- Two of these join the upper and lower halves of a prosthetic shank, so that a load cell between them feels the force along the leg but not its bending.
- Each connects two parallel 6 mm steel pins, 17 mm apart. One pin is fixed in each half of the shank.
- It lies in forks 24.1 mm wide along the pins. Across its length the forks are 11 mm wide.
- Peak load is 1.8 kN, pull or push. The wearer's weight also acts off to one side and twists the pair with about 30 N m, which must not reach the cell.
- The link turns on its pins by a hair only. Play would spoil the measurement.
- Needed: 20 a year.

Strength is easy here; freedom from tilt and play is not. So the link is as wide as its forks allow: 24 mm, with 0.05 mm of room on each side. Long bores on both pins resist the twist from the off-centre weight.

Both bores are reamed to 6.012 mm, which lets the pins turn with almost no play. A 0.3 mm lead-in at one end helps a pin enter.

The outline is a slot shape with R5 ends round the two pins, 27 mm long and 10 mm across. It clears the 11 mm fork by 0.5 mm on each side. At a bore, 2 mm remain on either side, so 1.8 kN pulls on 4 × 24 mm with 19 MPa. The pull presses on the pin with 1.8 kN / (6 × 24 mm) = 13 MPa. The twist, 15 N m a link, adds 6 × 15 N m / (6 × 24² mm³) = 26 MPa at the ends of the bore.

7075 aluminium carries that without bushes, given the tiny movement. I mill the outline and ream both holes in the same clamping, which keeps them parallel.

The part in CadQuery (millimetres):

```python
"""Link."""

import cadquery as cq

LEAD_IN = 0.3
LINK_PITCH = 17
LINK_R = 5
LINK_W = 24
LINK_PIN = 6
LINK_PLAY = 0.012

bore = LINK_PIN + LINK_PLAY

link = (
    cq.Workplane("XY")
    .moveTo(LINK_PITCH / 2, 0)
    .slot2D(LINK_PITCH + 2 * LINK_R, 2 * LINK_R)
    .extrude(LINK_W)
    # Holes with a lead-in at the top
    .faces(">Z")
    .workplane(origin=(0, 0, 0))
    .pushPoints([(0, 0), (LINK_PITCH, 0)])
    .cskHole(bore, bore + 2 * LEAD_IN, 90)
)

result = link
```
